On a walking robot's lower leg, this plate holds the servo that drives a small wheel. It is clamped between two other flat leg plates. Datum: knee axis; x outward, z up along the leg, mm.
- M3 clamp bolts: (±5, −34.2) and (0, −84).
- Wheel axis: (−27, −78), across the leg. The servo case is 19.8 wide and 40.6 long, passes through the plate, and reaches 10.1 below the axis. Four M3 ear screws: x = −27 ± 5, z = −43.8 and −91.8. Its lead leaves the lower end on a grommet 4.6 wide and 1 proud.
- The knee servo's case ends at z = −30.5.
- A 13 mm wide foot begins at z = −92.6, centred on x = 0.
- The tyre's radius is 22. The robot rolls with this leg nearly level, and the tyre must touch first.
- Wheel load 8 N, 19 mm to one side. Indoors, six a year.

A flat clamped layer with a servo window is a routing job, so it is 3 mm polycarbonate, drilled and cut from sheet. The 8 N at 19 mm twists the plate by only 0.15 N m, and the clamp bolts hold it along the leg.

The frame round the servo is 26 mm wide, which leaves 2.85 mm beside the window. The window has 0.25 mm of play all round. A 5 mm wide notch at its lower end lets the grommet through with the lead bent up.

The frame's lower inner corner is an arc of 19 mm radius about the wheel axis. It stays 3 mm inside the tyre, so the tyre meets a sill first.

On the leg side the plate starts at z = −30.75, just under the knee servo, and tapers toward the lower bolt. Its edge there stops at z = −90, which leaves the foot 2.6 mm.

The part in build123d (millimetres):

```python
"""Wheel plate. The middle layer of the calf, with the wheel servo's frame on its inner side."""

from math import sqrt
from build123d import *

WHEEL_AT = (-27, -78)  # wheel axis from the knee: outward, up
PLATE_T = 3  # yellow polycarbonate
M3_CLEAR = 3.3
CORNER_R = 1.6  # inside corners left by the cutter
SERVO_L = 40.6
SERVO_W = 19.8
SERVO_NEAR = 10.1  # output axis to the near end
SERVO_MID = SERVO_NEAR - SERVO_L / 2
EAR_PITCH = (48, 10)  # standard servo mounting pattern
EAR_HOLES = [(SERVO_MID + i * EAR_PITCH[0] / 2, j * EAR_PITCH[1] / 2) for i in (1, -1) for j in (1, -1)]
WINDOW_PLAY = 0.5
LEAD_NOTCH = (5.4, 5)  # deep, wide: the grommet passes with its lead bent up on two diameters
FRAME_HALF = 13  # half the width of a frame round a servo
ANKLE_Z = -84  # screw through all three plates
ANKLE_END = -91
ANKLE_HALF = 7
SHIN_HALF = 11
SHIN_TOP = SERVO_NEAR - SERVO_L - WINDOW_PLAY / 2
WHEEL_FRAME = (WHEEL_AT[0] - FRAME_HALF, -37, -97)  # inner edge, top and bottom of the wheel servo's frame
WHEEL_FRAME_R = WHEEL_AT[1] - WHEEL_FRAME[2]  # its lower corner stays inside the tyre, which so meets a sill first
CALF_BOLTS = [*[(y, x) for x, y in EAR_HOLES[2:]], (0, ANKLE_Z)]


def servo_seat():
    """Window, lead notch and four ear holes of a standard servo."""
    with BuildSketch(mode=Mode.PRIVATE) as seat:
        with Locations((SERVO_MID, 0)):
            RectangleRounded(SERVO_L + WINDOW_PLAY, SERVO_W + WINDOW_PLAY, CORNER_R)
        with Locations((SERVO_NEAR, 0)):
            RectangleRounded(2 * LEAD_NOTCH[0], LEAD_NOTCH[1], CORNER_R)
        with Locations(*EAR_HOLES):
            Circle(M3_CLEAR / 2)
    return seat.sketch


inner, top, bottom = WHEEL_FRAME
neck, ankle = SHIN_HALF - 2, ANKLE_HALF - 2.5
heel, sole = (inner, WHEEL_AT[1] - sqrt(WHEEL_FRAME_R**2 - FRAME_HALF**2)), (WHEEL_AT[0], bottom)
seat = servo_seat()
with BuildPart() as plate:
    with BuildSketch() as shape:
        with BuildLine():
            FilletPolyline(sole, (-FRAME_HALF - 2, bottom), (-ANKLE_HALF - 2, ANKLE_END + 1), (ankle, ANKLE_END + 1), (neck, SHIN_TOP),
                           (-FRAME_HALF, SHIN_TOP), (-FRAME_HALF, top), (inner, top), heel, radius=2)
            RadiusArc(heel, sole, -WHEEL_FRAME_R)
        make_face()
        fillet(shape.vertices().sort_by_distance((*heel, 0))[0], 2)
        with Locations(WHEEL_AT):
            add(seat, rotation=-90, mode=Mode.SUBTRACT)
    extrude(amount=PLATE_T)
    with Locations(*CALF_BOLTS):
        Hole(M3_CLEAR / 2)

result = plate.part
```
